The gripper beam of a roller handler has two open side frames without diagonals. In each frame, uprights join a top chord to a bottom chord.

Requirements for one upright:
- Top chord: 80 mm square tube. Bottom chord: 80 mm wide, 120 mm high. The clear gap between them is 250 mm, and their axes are 350 mm apart.
- Welded all round at both ends, flush with the chords' sides.
- Uprights stand up to 680 mm apart. The frame carries 3 kN of shear, which the uprights must take in bending.
- The weldment is stress relieved, so no air may be trapped.
- At each end of the beam, a plate that holds a screw's bearing is welded to the inner faces of the last two uprights. It can push one of them along the beam with 8.3 kN, 80 mm below the top chord.
- Thirty-six a year.

Without diagonals, every upright works as a small beam with fixed ends. The shear pushes along the chords with 3 × 680 / 350 = 5.8 kN at mid-height. Over half the clear gap, 125 mm, that makes 0.73 kNm at each weld.

An 80 × 80 × 5 tube has a section modulus of 33 cm³, so the stress is 22 MPa. The bearing plate's push adds about 9 MPa in an end upright. The 80 mm width also brings its sides flush with both chords.

The piece is 250 mm of S355 tube, sawn square at both ends. Accurate length matters most, because all the uprights together set the chords parallel.

Welding closes both ends, so a 6.6 mm hole through one wall at mid-length lets hot air out. There the bending is close to zero, and the hole costs no strength that counts.

The model, in FreeCAD:

```python
"""Upright."""

import FreeCAD as App
import Part
from FreeCAD import Vector

Z = Vector(0, 0, 1)
CLEARANCE = {4: 4.5, 6: 6.6, 8: 9, 10: 11, 12: 13.5, 16: 17.5, 20: 22}  # ISO 273, medium

BEAM_TOP = 2450
BEAM_LOW = 2000
TOP_CHORD_W, TOP_CHORD_H = 80, 80
BOTTOM_CHORD_H = 120
UPRIGHT_W, UPRIGHT_H, UPRIGHT_WALL = TOP_CHORD_W, TOP_CHORD_W, 5
UPRIGHT_LENGTH = BEAM_TOP - BEAM_LOW - TOP_CHORD_H - BOTTOM_CHORD_H


def rounded_bar(w, h, radius, length):
    """Solid bar along x with rounded long edges."""
    bar = Part.makeBox(length, w, h, Vector(0, -w / 2, -h / 2))
    long_edges = [e for e in bar.Edges if e.BoundBox.XLength > length / 2]
    return bar.makeFillet(radius, long_edges)


# cold-formed tube
outside = rounded_bar(UPRIGHT_W, UPRIGHT_H, 2 * UPRIGHT_WALL, UPRIGHT_LENGTH)
inside = rounded_bar(UPRIGHT_W - 2 * UPRIGHT_WALL, UPRIGHT_H - 2 * UPRIGHT_WALL, UPRIGHT_WALL, UPRIGHT_LENGTH)
part = outside.cut(inside)

# vents
vent = Part.makeCylinder(CLEARANCE[6] / 2, UPRIGHT_WALL, Vector(UPRIGHT_LENGTH / 2, 0, UPRIGHT_H / 2), -Z)
part = part.cut(vent)

result = part
Part.show(result)
```
